Design the arm that links a small servo to a model aircraft's pushrod. Datum: the output axis, z = 0 at the underside of the arm's hub.

- Output spline: 20 teeth, 4.8 mm over the tips and 4.3 at the roots, ending at z = 2.7. The user must be able to pull the arm off and refit it.
- Retaining screw: 2 mm, head 3.2 across and 1.2 high.
- Servo case: top at z = -0.4, with a 2.7 mm round cap 6.0 from the axis that reaches z = 0.9. The arm sweeps over it.
- Pushrod: 0.8 mm wire, at a choice of radii from 7 to 14 mm. Stall torque is 0.147 N m, across the arm.
- Airframe: nothing above z = 7.3, screw included.

It works outdoors in damp air. Quantity: 200,000 a year.

The arm has to pass over the cap, so it sits at the top of the hub with its underside at z = 2.4, 1.5 mm clear. The hub is 6.9 mm across and 4.0 high. Its socket is 0.02 mm tight on the spline: a push fit that the screw secures and a hand can pull off.

Six 1.0 mm holes, 2 mm apart from 5.5 to 15.5 mm, cover the radii asked. At the outermost, stall gives 0.147 / 0.0155 = 9.5 N. The arm is 1.6 mm thick and tapers from 4.8 to 3.2 mm wide. At the innermost hole the moment is 95 N mm and the stress about 20 MPa, under half of what damp PA6 stands.

So plain nylon, injection moulded, is enough. Blends of 1.5 mm ease the arm into the hub. A recess 0.5 mm deep seats the screw head, whose top ends at z = 4.7.

The model, in CadQuery:

```python
"""Horn."""

import math
import cadquery as cq

DRAFT = 0.6
EDGE_R = 0.25
LEAD_IN = 0.3
SPLINE_TEETH, SPLINE_D, SPLINE_ROOT, SPLINE_L, SPLINE_PRESS = 20, 4.8, 4.3, 2.7, 0.02  # 20-tooth micro servo spline
HORN_H = 4.0
HORN_HUB_D = 6.9
ARM_REACH, ARM_T, ARM_ROOT_W, ARM_TIP_W, ARM_BLEND = 16.8, 1.6, 4.8, 3.2, 1.5
ARM_HOLES, ARM_HOLE_D, ARM_HOLE_PITCH, ARM_HOLE_OUT = 6, 1.0, 2.0, 15.5
RECESS_D, RECESS_H = 3.5, 0.5
HORN_CLEAR = 2.2


def lean(height):
    """How far a drafted wall leans over that height."""
    return height * math.tan(math.radians(DRAFT))


def polar(radius, degrees):
    return radius * math.cos(math.radians(degrees)), radius * math.sin(math.radians(degrees))


def spline_outline(play=0.0):
    pitch = 360 / SPLINE_TEETH
    tooth = ((SPLINE_ROOT, -0.4), (SPLINE_D, -0.14), (SPLINE_D, 0.14), (SPLINE_ROOT, 0.4))
    points = [polar((d + play) / 2, (k + f) * pitch) for k in range(SPLINE_TEETH) for d, f in tooth]
    return cq.Workplane("XY").polyline(points).close()


under_arm = HORN_H - ARM_T
tip = ARM_REACH - ARM_TIP_W / 2

hub = cq.Workplane("XY", origin=(0, 0, under_arm)).circle(HORN_HUB_D / 2).extrude(ARM_T)
horn = (
    cq.Workplane("XY", origin=(0, 0, under_arm))
    .moveTo(0, -ARM_ROOT_W / 2)
    .lineTo(tip, -ARM_TIP_W / 2)
    .threePointArc((ARM_REACH, 0), (tip, ARM_TIP_W / 2))
    .lineTo(0, ARM_ROOT_W / 2)
    .close()
    .extrude(ARM_T)
    .union(hub)
    .edges("|Z")
    .filter(lambda e: 1 < e.Center().x < HORN_HUB_D / 2 and abs(e.Center().y) > 1)
    .fillet(ARM_BLEND)
    .faces(">Z")
    .edges()
    .fillet(EDGE_R)
)

horn = (
    horn.union(cq.Workplane(obj=cq.Solid.makeCone(HORN_HUB_D / 2 - lean(under_arm), HORN_HUB_D / 2, under_arm)))
    .cut(spline_outline(-SPLINE_PRESS).extrude(SPLINE_L))
    .cut(cq.Workplane(obj=cq.Solid.makeCone(SPLINE_D / 2 + 0.1, SPLINE_ROOT / 2 - 0.1, LEAD_IN * 1.5)))
)

result = (
    horn.faces(">Z")
    .workplane(origin=(0, 0, HORN_H))
    .cboreHole(HORN_CLEAR, RECESS_D, RECESS_H)
    .pushPoints([(ARM_HOLE_OUT - k * ARM_HOLE_PITCH, 0) for k in range(ARM_HOLES)])
    .hole(ARM_HOLE_D)
)
```
